Three 22 mm push buttons on the front of a machine's plastic cover need a backing plate that sets them off as one group and protects the cover from fingers. Measured from the stop button's centre, the other two lie 85 mm to the right, one 15 mm up and one 30 mm down; the flat area around them is limited by a raised cone 68 mm to the left, a screw head 166 mm to the right and the cover's lower bend 80 mm down. The cover is 4 mm thick, each button clamps it with a nut from behind on at least 16 mm of thread, the largest bezel is 36 mm across, and the yearly quantity is 20.

The buttons' own nuts can clamp the plate to the cover, so it needs no screws. Three 22.5 mm holes are its only features apart from the outline.

A thin sheet is enough, since the cover behind takes the push. I use 1 mm 5052-H32: cover, plate and a 4 mm nut then use 9 mm of the 16 mm thread.

The plate is 180 × 90 mm with 5 mm corners. It stays 33 mm clear of the cone, 21 mm clear of the screw head and 28 mm above the bend, and leaves at least 9 mm round the bezels.

It is laser cut. Hands touch its edge all day, so it is deburred all round, and anodising keeps it from marking.

CAD program (OpenSCAD, mm):

```openscad
// Button panel. The origin is the middle of its back; seen from the front, x points right and y up.
// PANEL_AT and BUTTONS are measured from a point on the cover 25 to the left of the stop button's centre and 58 above it.

$fn = 96;

PANEL = [180, 90];
PANEL_AT = [80, -65];
PANEL_T = 1;
PANEL_R = 5;
BUTTONS = [[25, -58], [110, -43], [110, -88]];
BUTTON_D = 22.5;

module oblong(size, r) {
    offset(r) offset(delta = -r) square(size, center = true);
}

linear_extrude(PANEL_T)
    difference() {
        oblong(PANEL, PANEL_R);
        for (at = BUTTONS)
            translate(at - PANEL_AT) circle(d = BUTTON_D);
    }
```
